- Rain guard over a fan opening in a vehicle's upright wall. One wall draws air in, the other lets it out.
- Datum: the fan's axis at the wall's outer face.
- The wall has a round hole, 114 mm across.
- The fan behind it is 120 mm square, with a 44 mm hub in a 116 mm duct. M4 screws on a 105 mm square pass through fan, wall and guard.
- It may stand out up to 15 mm.
- Sun, dust, driving rain, twigs.
- Load: only air and the odd knock.
- Four a year.

Four a year would never repay a mould, and folding nine slats from sheet is slow handwork. Printed in PA12 powder, the slats, frame and flange are one piece and need no supports.

The flange is 130 mm square and 3 mm thick, so it laps the 114 mm hole by 8 mm at its narrowest. Inside it is a 94 mm square opening with nine slats, and the whole guard stands 14 mm out, of the 15 mm allowed.

The slats slope down toward the outside, so water runs off away from the fan. Seen level, each laps the next by 2 mm and the lowest runs into the frame, so level drops strike a slat. That is what the 14 mm are for: a guard 9 mm out, with gaps of 5.1 mm, would leave slits of 2 mm between the slats and one of 3.1 mm under the lowest, and driving rain would fly straight in. The price is airflow: the gaps narrow to 5.6 mm, about 42 cm2 in all, against some 90 cm2 in the fan's duct. I accept that for the shelter.

At each screw, a 9 mm round is cut from the sloping frame, so the head sits flat on the flange.

The part in build123d (millimetres):

```python
"""Fan louvre. It stands on z = 0; its slats shed rain toward -y."""

import math
from build123d import *

Z = Vector(0, 0, 1)
CLEAR = {3: 3.4, 4: 4.5, 5: 5.5, 6: 6.6, 8: 9, 10: 11}


def slant(degrees):
    return Vector(math.cos(math.radians(degrees)), math.sin(math.radians(degrees)))


def grid(xs, ys):
    return [(x, y) for x in xs for y in ys]


def corners(w, h, at=(0, 0)):
    return grid((at[0] - w / 2, at[0] + w / 2), (at[1] - h / 2, at[1] + h / 2))


def boss(d, z0, z1, at=((0, 0),), plane=Plane.XY, mode=Mode.ADD):
    """Round bosses, or round cuts, between two heights over a plane."""
    extrude([plane.offset(min(z0, z1)) * Pos(*p) * Face(Wire.make_circle(d / 2)) for p in at], amount=abs(z1 - z0), dir=plane.z_dir, mode=mode)


def pad(wire, z0, z1, plane=Plane.XY, mode=Mode.ADD):
    extrude(plane.offset(min(z0, z1)) * Face(wire), amount=abs(z1 - z0), dir=plane.z_dir, mode=mode)


def block(x0, x1, y0, y1, z0, z1, mode=Mode.ADD):
    pad(Wire.make_polygon([(x0, y0), (x1, y0), (x1, y1), (x0, y1)]), z0, z1, mode=mode)


def flank(disc, other, inset):
    """The line that touches two discs, or the arc if the first gives its radius."""
    (a, ra), (b, rb) = ((Vector(d[0], d[1]), d[2] - inset) for d in (disc, other))
    heading, apart = math.atan2((b - a).Y, (b - a).X), (b - a).length
    if len(disc) == 3:
        out = slant(math.degrees(heading - math.acos((ra - rb) / apart)))
        return Edge.make_line(a + out * ra, b + out * rb)
    bow = disc[3] - inset
    out = -slant(math.degrees(heading + math.acos(((bow - ra) ** 2 + apart**2 - (bow - rb) ** 2) / (2 * apart * (bow - ra)))))
    centre = a - out * (bow - ra)
    return Edge.make_tangent_arc(a + out * ra, Z.cross(out), b + (b - centre) * (rb / (bow - rb)))


def outline(discs, inset=0):
    """Lines and arcs round discs (x, y, radius), anticlockwise; a fourth size is the radius of the flank that follows. A negative radius is hollow."""
    runs = [flank(a, b, inset) for a, b in zip(discs, [*discs[1:], discs[0]])]
    return Wire([e for run, on in zip(runs, runs[1:] + runs[:1]) for e in (run, Edge.make_tangent_arc(run @ 1, run % 1, on @ 0))])


def oblong(x0, x1, y0, y1, r):
    return [(x0 + r, y0 + r, r), (x1 - r, y0 + r, r), (x1 - r, y1 - r, r), (x0 + r, y1 - r, r)]


def square(w, h, r, at=(0, 0)):
    return outline(oblong(at[0] - w / 2, at[0] + w / 2, at[1] - h / 2, at[1] + h / 2, r))


VENT = 130
FAN_SCREWS = corners(105, 105)
size = VENT
slats = 9
high = 14
screws = FAN_SCREWS

inner = size - 36 if size > 120 else size - 24
step = inner / slats
with BuildPart() as louvre:
    pad(square(size, size, 4), 0, 3)
    add(Solid.make_loft([Pos(0, 0, z) * square(inner + e, inner + e, 4) for z, e in ((3, 12), (high, 5))], ruled=True))
    block(-inner / 2, inner / 2, -inner / 2, inner / 2, 0, high, mode=Mode.SUBTRACT)
    for k in range(slats):
        y = -inner / 2 + k * step
        pad(Wire.make_polygon([(y - 1, high), (y + 2.5, high), (y + step + 1, 2), (y + step - 1.5, 2)]), -inner / 2 - 1, inner / 2 + 1, Plane.YZ)  # each laps the next by 2, and the lowest runs into the frame
    boss(CLEAR[4], 0, high, screws, mode=Mode.SUBTRACT)
    boss(9, 3, high, screws, mode=Mode.SUBTRACT)

result = louvre.part
```
